Each leg of a 1,500 kg machine stand needs an end that takes a levelling foot. The leg is rectangular hollow section, 150 x 100 mm with a 6 mm wall and 9 mm outside corner radius, and stands upright. The foot has an M20 stem with coarse thread. Its axis lies on the leg's long centre line, 25 mm from the middle toward the end of the machine. The stem must be able to screw on up into the leg, and a lock nut tightens from below. On an uneven floor two feet may carry everything, so count on 7.4 kN on one. The stand is painted and stands in a dry cabinet. We need 160 a year.

The part closes the leg, holds the foot's thread and carries 7.4 kN across the hollow. I cut it from S235 plate, which welds to the leg, and tap it afterwards. The thread stays masked when the stand is coated.

The outline is the leg's own, 150 x 100 mm with 9 mm corners, so nothing stands out beyond the section. The M20 hole goes right through, 25 mm off centre, and lets the stem rise into the leg.

The thickness is 20 mm, one thread diameter, which gives eight turns of the 2.5 mm pitch. It also settles bending. Over the 88 mm between the leg's long walls, 7.4 kN gives 7,400 x 88 / 4 = 163,000 N mm. A strip 88 mm wide, less the 20 mm hole, sees about 36 MPa.

The part in build123d (millimetres):

```python
"""Foot plate."""

from build123d import *

WIDTH = 1200
FOOT_X = 545
FOOT_THREAD = 20
STAND_GAP = 5  # from the cabinet's outer face to the stand
LEG = (150, 100, 6)
STAND_X = WIDTH / 2 - STAND_GAP
LEG_X = STAND_X - LEG[0] / 2
FOOT_PLATE_T = 20
UP, DOWN = (Align.CENTER, Align.CENTER, Align.MIN), (Align.CENTER, Align.CENTER, Align.MAX)
PZ = (0, 0, 1)
NZ = (0, 0, -1)


def on(points, way=PZ):
    """Places on a face, their z pointing out of it."""
    return [Location(Plane(point, z_dir=way)) for point in points]


def drilled(points, way, diameter, depth, point=False):
    """Holes into the face that looks toward way; a blind one ends in the drill's point."""
    with Locations(*on(points, way)):
        Cylinder(diameter / 2, depth, align=DOWN, mode=Mode.SUBTRACT)
        if point:
            with Locations((0, 0, -depth)):
                Cone(0, diameter / 2, 0.3 * diameter, align=DOWN, mode=Mode.SUBTRACT)


with BuildPart() as plate:
    Box(*LEG[:2], FOOT_PLATE_T, align=UP)
    fillet(plate.edges().filter_by(Axis.Z), 1.5 * LEG[2])
    drilled([(FOOT_X - LEG_X, 0, 0)], NZ, FOOT_THREAD, FOOT_PLATE_T)

result = plate.part
```
